A lamp is switched by turning a small knob on top of its shade. Heights are measured outward from the shade's top.

- Switch spindle: 5 mm across up to a shoulder at 5 mm, then an M4 thread 6.5 mm long.
- Round it stand a 9.5 mm threaded neck, 4 mm high, and a 12.7 mm ring nut that reaches 3 mm. Both should be hidden.
- The knob must turn freely, without rubbing on the shade's paint.
- It is gripped by two fingers, often in the dark, several times a day.
- Black, smooth to the touch, dry rooms.
- 4,000 a year.

The knob has to hide a nut 12.7 mm wide and still be small enough for two fingers. It is 15 mm across and 18 mm high, with a 13.1 mm recess in its open end that covers nut and neck.

The recess is 4.5 mm deep. Its floor lands on the spindle's shoulder, 5 mm above the shade, so the rim always stops 0.5 mm short of the paint and 1 mm is left above the neck. No adjustment is needed: the knob is screwed down until it stops, with removable thread locker.

The M4 hole is tapped 8 mm past the recess's floor for a 6.5 mm thread, so the shoulder seats before the thread runs out. The drilling goes 1.5 mm deeper for the tap and stays blind, so the top is unbroken.

It is turned from brass C360 bar, which taps cleanly, faced in a second set-up with a 0.4 mm chamfer on the outer edge, and powder-coated black with the thread masked.

The part in FreeCAD (millimetres):

```python
"""Knob. The open end lies on z = 0, the knob runs down."""

import FreeCAD as App
import Part
from FreeCAD import Vector

CORE = {2.5: 2.05, 3: 2.5, 4: 3.3, 5: 4.2, 9: 8}  # tap drills
KNOB_D = 15
KNOB_H = 18
RECESS_D, RECESS_H, KNOB_TAP, KNOB_DRILL = 13.1, 4.5, 12.5, 14  # covers the ring nut; M4

ORIGIN = Vector(0, 0, 0)
DOWN = Vector(0, 0, -1)


def blind_hole(d, tapped, drilled):
    """A tapped hole, running down from z = 0."""
    thread = Part.makeCylinder(d / 2, tapped, ORIGIN, DOWN)
    core = Part.makeCylinder(CORE[d] / 2, drilled, ORIGIN, DOWN)
    return thread.fuse(core)


knob = Part.makeCylinder(KNOB_D / 2, KNOB_H, ORIGIN, DOWN)
bottom_edges = [e for e in knob.Edges if e.BoundBox.ZMax < -KNOB_H + 0.01]
knob = knob.makeChamfer(0.4, bottom_edges)
knob = knob.cut(Part.makeCylinder(RECESS_D / 2, RECESS_H, ORIGIN, DOWN))
knob = knob.cut(blind_hole(4, KNOB_TAP, KNOB_DRILL))

result = knob
Part.show(result)
```
